Carries 200 A, and 3.5 kA for 3 s, from a transformer lead under oil to a replaceable contact in a socket. All depths are in mm from the socket's mouth.

Requirements:
- Contact: internal 7/16-14 thread from 59 to 70.2 deep; it lands at 72.4 on a ring 11.5 to 15.6 across. It is set to 27 N·m.
- A bought nylon pellet, 4 diameter × 3 long, must bite into that thread.
- Brass tube, 19.05 outside and 16.6 bore, ends at 77.8 deep. It must be held and kept at the same voltage.
- Glass-filled plastic is moulded round everything from the tube to 88.9 deep. No turning in it, no oil past it, no sharp live edges near the tube.
- Lead: ring lug between two 3/8-16 nuts, beyond 88.9. Nothing deeper than 128.
- Volume: 100,000 a year.

Current and conductivity call for pure copper; 27 N·m calls for hard copper. Cold heading from 12.7 mm wire gives both: extruding the post to a 9.94 mm thread blank reduces it by 1 − (9.94/12.7)² = 39% and work-hardens it. Threads and knurl are rolled.

The tube presses onto a 16.64 mm head, 0.04 mm tight, against a brim of the tube's own 19.05 mm diameter. Brim and tube make one smooth electrode, with the brim's rear edge rounded to 1.5 mm.

The knurl sits behind it at 15 mm diameter, deeper in the plastic. Over 3.6 mm of straight length it puts 27,000 / (2π × 7.5² × 3.6) = 21 MPa on the plastic.

A bonding sealant shuts the oil path; two grooves 0.2 mm deep keep it on the 11 mm stem. The 3/8-16 end stops at 117.6 and carries 200 / 50 = 4 A/mm². A 3.9 mm cross hole in the post grips the pellet.

The part in FreeCAD (millimetres):

```python
"""Conductor."""

from math import radians, sqrt, tan

import FreeCAD as App
import Part
from FreeCAD import Vector

LENGTH = 117.6
DRAFT = 1
TERMINAL_D, TERMINAL_PITCH = 9.525, 25.4 / 16
JOINT_D, JOINT_PITCH = 11.11, 25.4 / 14
TERMINAL_Z, STEM_D, STEM_END, STEM_TAPER, CHAMFER = 92, 11, 89.9, 1, 1.2
DIMPLE_D, DIMPLE_DEPTH = 5.5, 0.3
JOINT_Z, JOINT_END, HEAD_Z, BRIM_Z, KNURL_Z, STEM_Z = 61.8, 70.5, 72.4, 77.8, 79.8, 84.2
BRIM_ROUND, KNURL_D, EDGE_ROUND, LEAD_L, LEAD_ANGLE = 1.5, 15, 0.4, 0.6, 20
SLEEVE_D = 19.05
SLEEVE_BORE = 16.6
SLEEVE_GRIP = 0.04
HEAD_D = SLEEVE_BORE + SLEEVE_GRIP
GROOVES_Z, GROOVE_DEPTH, GROOVE_ROUND = (85.8, 87.4), 0.2, 0.6
PELLET_Z = 66.2
PELLET_L = 3
PELLET_HOLE = 3.9
PELLET_PROUD = 0.04
PELLET_POINT = 118


def lean(height, angle=DRAFT):
    """How far a drafted wall moves over its height."""
    return height * tan(radians(angle))


def round_off(points, *corners):
    """Edges of a closed profile, with the square corners given as (x, z, radius) filleted."""
    radii = {(x, z): radius for x, z, radius in corners}
    vectors = [Vector(x, 0, z) for x, z in points]
    bends = []
    for i, corner in enumerate(vectors):
        radius = radii.get(points[i], 0)
        back = (vectors[i - 1] - corner).normalize() * radius
        ahead = (vectors[(i + 1) % len(vectors)] - corner).normalize() * radius
        middle = corner + (back + ahead) * (1 - sqrt(0.5))
        bends.append((radius, corner + back, middle, corner + ahead))
    edges = []
    for i, (radius, start, middle, end) in enumerate(bends):
        if radius:
            edges.append(Part.Arc(start, middle, end).toShape())
        edges.append(Part.LineSegment(end, bends[(i + 1) % len(bends)][1]).toShape())
    return edges


def blank_r(d, pitch):
    """Radius of the blank on which a thread is rolled."""
    return round((d - 0.65 * pitch) / 2, 2)


def headed_conductor():
    """The knurl stops it turning in the body, and brim and sleeve hold it both ways."""
    joint_r, terminal_r = blank_r(JOINT_D, JOINT_PITCH), blank_r(TERMINAL_D, TERMINAL_PITCH)
    steps = (KNURL_D / 2, KNURL_Z), (KNURL_D / 2, STEM_Z), (STEM_D / 2, STEM_Z)
    points = [(0, JOINT_Z), (JOINT_D / 2 - CHAMFER, JOINT_Z), (JOINT_D / 2, JOINT_Z + CHAMFER),
              (JOINT_D / 2, JOINT_END), (joint_r, JOINT_END),
              (joint_r, HEAD_Z), (HEAD_D / 2 - lean(LEAD_L, LEAD_ANGLE), HEAD_Z), (HEAD_D / 2, HEAD_Z + LEAD_L),
              (HEAD_D / 2, BRIM_Z), (SLEEVE_D / 2, BRIM_Z), (SLEEVE_D / 2, KNURL_Z), *steps,
              (STEM_D / 2, STEM_END), (terminal_r, STEM_END + STEM_TAPER), (terminal_r, TERMINAL_Z),
              (TERMINAL_D / 2, TERMINAL_Z), (TERMINAL_D / 2, LENGTH - CHAMFER),
              (TERMINAL_D / 2 - CHAMFER, LENGTH), (DIMPLE_D / 2, LENGTH), (0, LENGTH - DIMPLE_DEPTH)]
    half = round_off(points, (SLEEVE_D / 2, KNURL_Z, BRIM_ROUND),
                     *[(*corner, EDGE_ROUND) for corner in ((joint_r, HEAD_Z), *steps)])
    conductor = Part.Face(Part.Wire(half)).revolve(Vector(0, 0, 0), Vector(0, 0, 1), 360)
    for z in GROOVES_Z:
        conductor = conductor.cut(Part.makeTorus(STEM_D / 2 - GROOVE_DEPTH + GROOVE_ROUND, GROOVE_ROUND,
                                                 Vector(0, 0, z)))
    return conductor


def pellet_floor():
    """The floor of the cross hole in the conductor's post."""
    return App.Placement(Vector(JOINT_D / 2 + PELLET_PROUD - PELLET_L, 0, PELLET_Z),
                         App.Rotation(Vector(0, 0, 1), Vector(1, 0, 0)))


def pellet_plug(diameter):
    """A round that ends in a drill's point below z = 0."""
    point_l = lean(diameter / 2, 90 - PELLET_POINT / 2)
    point = Part.makeCone(0, diameter / 2, point_l, Vector(0, 0, -point_l))
    return Part.makeCylinder(diameter / 2, JOINT_D / 2).fuse(point)


plug = pellet_plug(PELLET_HOLE).transformed(pellet_floor().toMatrix())
result = headed_conductor().cut(plug).removeSplitter()
Part.show(result)
```
